Design the shaft that carries a gear motor's last wheel and drives the customer's disc. Heights are from its outer tip, in mm.
- The disc's hub fits a 5 mm shaft, 4.5 across a flat that runs 10 from the tip.
- Front bush: from 15.5 to 21.0, bore 6.00 to 6.03 once fitted.
- Front shim: from 21.0 to 21.2, bore 6.05; the wheel runs on it.
- Wheel: from 21.25 to 24.75, soft steel bore of 5.00 with 0.3 lead-ins, fitted from the inner end.
- A neighbouring gear's teeth pass 2.85 from the axis, from 25.2 to 27.2.
- Rear bush: from 27.8 to 30.8, bore 4.00, with a 0.2 shim on its near face that must take thrust.
- The housing's top is at 32.7, with a 4.3 hole; the shaft may not stand out of it.

Torque is 0.53 N m running and 3.04 N m when jammed. A drop puts 80 N sideways on the tip. 100,000 a year.

Torque sets the steel. At a jam the 5 mm part twists to 16 × 3,040 / (π × 125) = 124 MPa. Even counted as 4.5 mm round, the flat's section stays at 170 MPa, which C45 bears. The drop bends it to 80 × 15.5 / 12.3 = 101 MPa at the front bush.

The shaft is turned from bar and its flat milled. The diameters step down toward the inner end, so that the wheel can slide on: a 5.96 mm journal, a 5.09 mm seat, a 4.8 mm waist and a 3.96 mm tail. The journal's shoulder stops the wheel.

The seat is knurled and induction-hardened, so that it bites into the soft bore, which is 0.09 mm smaller. The waist clears the neighbouring teeth by 0.45 mm and ends in the shoulder that runs on the shim, with 0.05 mm of play; the wheel has as much at the front shim. The tail ends at 32.4, 0.3 mm inside the housing's top. A flush tail would stand out by 0.05 mm once thrust takes up the play at the rear shim, which the brief forbids; this one then still lies 0.25 mm inside. Both journals are ground.

The model, in CadQuery:

```python
"""Output shaft."""

import cadquery as cq

PLAY = 0.04
DEEP_KNURL_TIGHT = 0.09  # the seat's knurl over the wheel's soft bore; the knurl is drawn plain
END_PLAY = 0.1
LEAD_IN = 0.3
COVER_Z, COVER_T = 19, 1.5
HOUSING_H = 12.2
RIM_Z = COVER_Z + COVER_T
OUTPUT_WHEEL_Z, OUTPUT_WHEEL_W = 0.75, 3.5
SHAFT_D = 5
FLAT_ACROSS = 4.5
FLAT_L = 10
JOURNAL_D, WAIST_D = 6, 4.8
TAIL_D = 4
TAIL_CHAMFER = 0.4
TAIL_INSET = 0.3  # inside the housing's top, so that the tail can't stand out when thrust takes up the end play
BOSS_H = 3.5
REAR_BUSH_Z = 7.3
SHIM_T = 0.2  # DIN 988; 0.1 or 0.3 in its place sets the end play


def turned(profile):
    """A solid of revolution from (diameter, z) corners."""
    return (
        cq.Workplane("XZ")
        .polyline([(d / 2, z) for d, z in profile])
        .close()
        .revolve(360, (0, 0, 0), (0, 1, 0))
    )


def output_shaft_profile():
    step, shoulder = COVER_Z - BOSS_H, RIM_Z + OUTPUT_WHEEL_Z
    seat_end, tail, top = shoulder + OUTPUT_WHEEL_W, RIM_Z + REAR_BUSH_Z - SHIM_T - END_PLAY / 2, RIM_Z + HOUSING_H - TAIL_INSET
    journal, seat, tail_d = JOURNAL_D - PLAY, SHAFT_D + DEEP_KNURL_TIGHT, TAIL_D - PLAY
    return [(0, 0), (SHAFT_D - 2 * LEAD_IN, 0), (SHAFT_D, LEAD_IN), (SHAFT_D, step), (journal, step + LEAD_IN), (journal, shoulder), (seat, shoulder), (seat, seat_end),
            (WAIST_D, seat_end + LEAD_IN), (WAIST_D, tail), (tail_d, tail), (tail_d, top - TAIL_CHAMFER), (tail_d - 2 * TAIL_CHAMFER, top), (0, top)]


blank = turned(output_shaft_profile())
flat = (
    cq.Workplane("XY")
    .box(SHAFT_D, SHAFT_D, FLAT_L, centered=(False, True, False))
    .translate((FLAT_ACROSS - SHAFT_D / 2, 0, 0))
)
shaft = blank.cut(flat)

result = shaft
```
